- Carries the circular spirit level of an instrument's levelling base, and lets the works tilt it until it agrees with the vertical axis.
- Vial: glass, 14 mm across, 10 minutes sensitivity, read from above.
- Pocket in the base casting: 16.4 mm across at its floor, widening upward by 1.5° a side, 10.7 mm deep. The floor is the datum.
- A rubber ring, 12 mm inside and 1.5 mm thick, lies on the floor and is to be squeezed to 1.2 mm.
- The floor is 3.8 mm thick, with three 2.4 mm holes on an 8.4 mm circle, 120° apart. Adjustment is from below, through these.
- The vial's underside is 4.7 mm above the floor.
- Load: only the ring's push. Rain, -20 to +50 °C.
- 3,000 a year.

Tilting against a rubber ring needs only pull, so three M2 screws from below are enough: each draws one side down and the ring pushes back. The mount is a plain cup, turned from 6061 aluminium and anodised against rain.

It is 16 mm outside, which leaves 0.2 mm all round at the pocket's floor for tilting. The 14.05 mm bore takes the vial and leaves a wall of about 1 mm, enough for a part that carries no load.

The cup's floor is 3.5 mm thick, because the threads are in it: 1.75 diameters of M2. The holes go right through, so they are easy to tap. An 8 mm screw ends 0.5 mm under the glass.

One turn of a screw moves its side by 0.4 mm over a 6.3 mm base, about 3.6°. The final setting is therefore a matter of a few degrees of turn.

The model, in build123d:

```python
"""Level mount. Heights count from the tripod's face, under the levelling base: the pocket's floor is at z = 44.3, and the mount's underside 1.2 above it."""

import math
from dataclasses import dataclass
from build123d import *

PITCH = {2: 0.4, 2.5: 0.45, 3: 0.5, 4: 0.7, 5: 0.8, 6: 1.0}  # ISO metric coarse
UP = (0, 0, 1)


@dataclass(frozen=True)
class Round:
    """A turned shape along z, from start upward. A step is (diameter, z where it ends), a groove (diameter, from, to), a thread (diameter, pitch, from, to)."""
    start: float
    outside: tuple
    inside: tuple = ()
    grooves: tuple = ()
    male: tuple = ()
    female: tuple = ()
    edge: float = 0.3
    nose: float = 0.0  # radius in place of the chamfer at the start
    ramps: tuple = ()  # cones on a groove's lower flank: (inner diameter, its z, outer diameter, its z)

    @property
    def end(self):
        return self.outside[-1][1]


@dataclass(frozen=True)
class Drilled:
    """A hole from a point on a face. With tap, depth is the thread's; a blind one is drilled three pitches deeper."""
    at: tuple
    way: tuple
    d: float
    depth: float
    tap: bool = False
    through: bool = False
    pitch: float = 0.0
    ream: bool = False


def polar(radius, angle, z=None):
    x, y = radius * math.cos(math.radians(angle)), radius * math.sin(math.radians(angle))
    return (x, y) if z is None else (x, y, z)


TRIBRACH_TOP = 55
BUBBLE_D = 14
BUBBLE_Z = 49
LEVEL_MOUNT = Round(45.5, ((16, TRIBRACH_TOP),), ((0, BUBBLE_Z), (BUBBLE_D + 0.05, TRIBRACH_TOP)), edge=0.2)  # three screws tilt it on an O-ring
LEVEL_SCREWS = [polar(4.2, a) for a in (75, 195, 315)]
LEVEL_MOUNT_HOLES = [Drilled((x, y, LEVEL_MOUNT.start), UP, 2, BUBBLE_Z - LEVEL_MOUNT.start, tap=True, through=True) for x, y in LEVEL_SCREWS]


def turning(points):
    return 1 if sum(p[0] * q[1] - q[0] * p[1] for p, q in zip(points, [*points[1:], points[0]])) > 0 else -1


def outline(points, plane=Plane.XY):
    """A sketch through the corners (u, v) or (u, v, radius)."""
    points, runs = list(points)[::turning(points)], []
    for before, here, after in zip(points[-1:] + points[:-1], points, points[1:] + points[:1]):
        p, radius = Vector(*here[:2]), here[2] if len(here) > 2 else 0
        a, b = (Vector(*before[:2]) - p).normalized(), (Vector(*after[:2]) - p).normalized()
        half = math.radians(a.get_angle(b)) / 2
        reach = radius / math.tan(half)
        runs.append((p + a * reach, p + (a + b).normalized() * (radius / math.sin(half) - radius), p + b * reach) if radius else (p,))
    edges = []
    for run, following in zip(runs, runs[1:] + runs[:1]):
        edges += [Edge.make_three_point_arc(*run)] if len(run) > 1 else []
        edges += [Edge.make_line(run[-1], following[0])] if (run[-1] - following[0]).length > 1e-6 else []
    return plane * Face(Wire(edges))


def oblong(u0, u1, v0, v1, radius=0):
    return [(u0, v0, radius), (u1, v0, radius), (u1, v1, radius), (u0, v1, radius)]


def profile(points):
    """Half a section through the z axis, from (radius, z) corners."""
    return outline(points, Plane.XZ)


def stepped(start, steps, edge, way):
    """Corners along one side of a turned shape, with its outer corners chamfered; way is 1 outside and -1 in a bore."""
    corners, z = [], start
    for k, (d, end) in enumerate(steps):
        for at, neighbour, along in ((z, k - 1, 1), (end, k + 1, -1)):
            rise = (d - steps[neighbour][0]) / 2 * way if 0 <= neighbour < len(steps) else edge * 2
            pair = [(d / 2 - way * edge, at), (d / 2, at + along * edge)] if d and rise >= edge + 0.05 and (way > 0 or not 0 <= neighbour < len(steps) or steps[neighbour][0]) else [(d / 2, at)]
            corners += pair[::along]
        z = end
    return corners


def bore_steps(shape):
    steps = list(shape.inside) or [(0, shape.end)]
    return steps + [(0, shape.end)] * (steps[-1][1] < shape.end)


def section(shape):
    """Half the section of a turned shape."""
    outer = stepped(shape.start, shape.outside, shape.edge, 1)
    if shape.nose:
        outer[:2] = [(shape.outside[0][0] / 2, shape.start, shape.nose)]
    face = profile(outer + stepped(shape.start, bore_steps(shape), shape.edge, -1)[::-1])
    for d, z0, z1 in shape.grooves:
        face = face.cut(profile(oblong(d / 2, 60, z0, z1))).faces()[0]
    for inner, top, outer, foot in shape.ramps:
        face = face.cut(profile([(inner / 2, top), (outer / 2, foot), (outer / 2, top)])).faces()[0]
    return face


def drilling(hole):
    """What drill and tap take out."""
    pitch = (hole.pitch or PITCH[hole.d]) if hole.tap else 0
    core, deep = (hole.d - pitch) / 2, hole.depth + 3 * pitch
    tip = [(0, hole.depth)] if hole.through else [(core, hole.depth), (core, deep)] * hole.tap + [(0, deep + 0.6 * core)]
    return Solid.revolve(profile([(0, -1), (hole.d / 2, -1), (hole.d / 2, hole.depth), *tip]), 360, Axis.Z).moved(Plane(hole.at, z_dir=hole.way).location)


shape = LEVEL_MOUNT
holes = LEVEL_MOUNT_HOLES

with BuildPart() as piece:
    revolve(section(shape), Axis.Z)
    if holes:
        add([drilling(hole) for hole in holes], mode=Mode.SUBTRACT)

result = piece.part
```
